We need the last wheel in the gearbox of a rebar bender. It turns the spindle at 5.6 rpm, both ways, with 5,100 N m in the heaviest bend and 8,920 N m in a stall.

Heights are from the spindle's 95 mm shoulder, on which the wheel sits. The seat above it is 80.10 mm thick and has two opposite keys, 22 × 14 × 63 mm, centred at 35 mm and standing 5 mm out. A spacer bears on the wheel's hub at 70 mm.

The pinion has 14 teeth of module 5, 20 degrees, shifted out by 0.3 modules. It is 66 mm long, centred at 35 mm, and its axis is 200 mm away. The ratio is 66 to 14.

The case leaves a radius of 175 mm, from 8 mm below the shoulder to 77 mm above. A 46 mm shaft passes 199.4 mm from the axis. The wheel runs in oil and is handled by hoist. Yearly number: 600.

With 66 teeth of module 5 the pitch radius is 165 mm, so the teeth carry 5,100 / 0.165 = 31 kN. That calls for 42CrMo4, quenched and tempered, with hardened teeth.

The face is 60 mm wide, and the pinion overlaps it by 3 mm on each side. The teeth are shifted in by 0.3 modules to match the pinion, which keeps the axes at 200 mm. The tips reach 337 mm across and pass the neighbouring shaft with 8 mm to spare.

The blank is sand cast with a 16 mm web. Compared with a solid wheel this leaves out about π × (138² − 65²) × 44 × 7.85 / 10⁶ = 16 kg that would otherwise be turned to chips. At least 16 mm of rim remains under the teeth. Four 40 mm holes in the web take a sling.

The hub is 70 mm long, from shoulder to spacer. Its 80 mm bore is shrunk on, 0.10 mm tight, and shares the torque with the keys. The keys alone would see 5,100 / (0.08 × 41 × 4.5) = 345 MPa.

The model, in CadQuery:

```python
"""Spindle gear."""

import cadquery as cq
from math import atan2, cos, degrees, hypot, pi, radians, sin, sqrt, tan


def polar(radius, angle, about=(0, 0)):
    """The point at a radius and angle from another."""
    return (about[0] + radius * cos(radians(angle)), about[1] + radius * sin(radians(angle)))


KEYS = {25: (8, 7, 4, 3.3, 40), 28: (8, 7, 4, 3.3, 50), 38: (10, 8, 5, 3.3, 32), 48: (14, 9, 5.5, 3.8, 45),
        70: (20, 12, 7.5, 4.9, 100), 80: (22, 14, 9, 5.4, 63)}  # DIN 6885 by shaft: width, height, depth in shaft and hub, length
KEY_ROOT = 0.5  # radius in a keyway's corners, and chamfer of its key
SLOW = dict(module=5, pinion=14, wheel=66, face=60, web=16, hub_d=130, hub_l=70, bore=80, keys=2, z=573)
PRESSURE_ANGLE, SHIFT, BACKLASH, ROOT_RADIUS = 20, 0.3, 0.04, 0.3  # the last three in modules; pinions shift out, wheels in
LEAD_IN = 1
WEB_DRAFT, WEB_FILLET, SLING_HOLES, SLING_HOLE_D = 7, 6, 4, 40  # the wheels' webs stay as cast


def web_span(stage):
    return stage["hub_d"] / 2, round(stage["module"] * (stage["wheel"] / 2 - 5.5))


def tip_d(stage, which):
    return stage["module"] * (stage[which] + 2 + 2 * (SHIFT if which == "pinion" else -SHIFT))


DRAFT = 1.5


def turned(points):
    """A section (radius, z) revolved about Z."""
    return cq.Workplane("XZ").polyline(points).close().revolve(360, (0, 0), (0, 1))


def tooth_gaps(module, teeth, shift, length):
    """The gaps between involute teeth, with the root that the hob leaves, a length each way; one tooth lies on +X."""
    alpha, pitch_r, rho = radians(PRESSURE_ANGLE), module * teeth / 2, ROOT_RADIUS * module
    clear_r, root_depth = pitch_r + (1.1 + shift) * module, (1.25 - shift) * module

    def hob_half_width(depth):
        return (pi / 4 + BACKLASH / 2) * module - (depth + shift * module) * tan(alpha)

    def cut_by(across, depth, normal):
        """Radius, and angle from the gap's middle, of the point that this point of the hob cuts."""
        reach = depth / tan(normal)
        return hypot(reach, pitch_r - depth), degrees(atan2(reach, pitch_r - depth) - (reach - across) / pitch_r)

    flank_depth = root_depth - rho * (1 - sin(alpha))
    clear_depth = (pitch_r * sin(alpha) - sqrt(clear_r**2 - (pitch_r * cos(alpha)) ** 2)) * sin(alpha)
    land = hob_half_width(flank_depth) - rho * cos(alpha)
    root = [cut_by(land + rho * cos(n), root_depth - rho * (1 - sin(n)), n) for n in map(radians, (90, 45, PRESSURE_ANGLE))]
    flank = [cut_by(hob_half_width(d), d, alpha) for d in (flank_depth + (clear_depth - flank_depth) * k / 4 for k in range(5))]
    root_low, root_high = ([polar(r, side * a) for r, a in root] for side in (-1, 1))
    flank_low, flank_high = ([polar(r, side * a) for r, a in flank] for side in (-1, 1))
    gap = (
        cq.Workplane("XY")
        .moveTo(*root_low[0])
        .threePointArc(root_low[1], root_low[2])
        .spline(flank_low[1:], includeCurrent=True)
        .threePointArc((flank[-1][0], 0), flank_high[-1])
        .spline(flank_high[-2::-1], includeCurrent=True)
        .threePointArc(root_high[1], root_high[0])
        .threePointArc((root[0][0], 0), root_low[0])
        .close()
        .extrude(length, both=True)
        .val()
    )
    return cq.Workplane("XY").polarArray(0, 180 / teeth, 360, teeth).eachpoint(lambda loc: gap.moved(loc))


def keyed_bore(d, length, keys=1):
    """A hub's bore from z = 0 up, with a lead-in at each end and its DIN 6885 keyways, the first on +X."""
    width, _, _, depth, _ = KEYS[d]
    bore = turned([(0, 0), (d / 2 + LEAD_IN, 0), (d / 2, LEAD_IN), (d / 2, length - LEAD_IN), (d / 2 + LEAD_IN, length), (0, length)])
    keyway = (
        cq.Workplane("XY")
        .box(d / 2 + depth, width, length, centered=(False, True, False))
        .edges("|Z")
        .fillet(KEY_ROOT)
        .val()
    )
    return bore.union(cq.Workplane("XY").polarArray(0, 0, 360, keys).eachpoint(lambda loc: keyway.moved(loc)))


def web_hollows(hub, rim, web, depth):
    """A cast wheel's two hollows, between the radii of hub and rim at a web that lies about z = 0."""
    spread = depth * tan(radians(WEB_DRAFT))
    section = (
        cq.Sketch()
        .polygon([(hub, web / 2), (rim, web / 2), (rim + spread, web / 2 + depth), (hub - spread, web / 2 + depth), (hub, web / 2)])
        .vertices("<Y")
        .fillet(WEB_FILLET)
        .reset()
    )
    hollow = cq.Workplane("XZ").placeSketch(section).revolve(360, (0, 0), (0, 1))
    return hollow.union(hollow.mirror("XY"))


def web_hole(d, web):
    """A cast hole, drafted both ways from the middle of a web."""
    mouth = d / 2 + web * tan(radians(2 * DRAFT))
    return turned([(0, -web), (mouth, -web), (d / 2, 0), (mouth, web), (0, web)])


def gear_hollows(stage):
    """What the sand leaves open in a stage's wheel; the heavy one has holes for a sling."""
    (hub, rim), web = web_span(stage), stage["web"]
    hollows = web_hollows(hub, rim, web, stage["hub_l"] / 2)
    if stage is SLOW:
        hole = web_hole(SLING_HOLE_D, web).val()
        hollows = hollows.union(
            cq.Workplane("XY").polarArray((hub + rim) / 2, 45, 360, SLING_HOLES).eachpoint(lambda loc: hole.moved(loc))
        )
    return hollows


def gear_blank(stage):
    """A stage's wheel before hobbing, about its middle: rim, web and keyed hub."""
    return (
        cq.Workplane("XY")
        .cylinder(stage["face"], tip_d(stage, "wheel") / 2)
        .edges("%CIRCLE")
        .chamfer(LEAD_IN)
        .union(cq.Workplane("XY").cylinder(stage["hub_l"], stage["hub_d"] / 2))
        .cut(gear_hollows(stage))
        .cut(keyed_bore(stage["bore"], stage["hub_l"], stage["keys"]).translate((0, 0, -stage["hub_l"] / 2)))
    )


stage = SLOW

result = gear_blank(stage).cut(tooth_gaps(stage["module"], stage["wheel"], -SHIFT, stage["face"]))
```
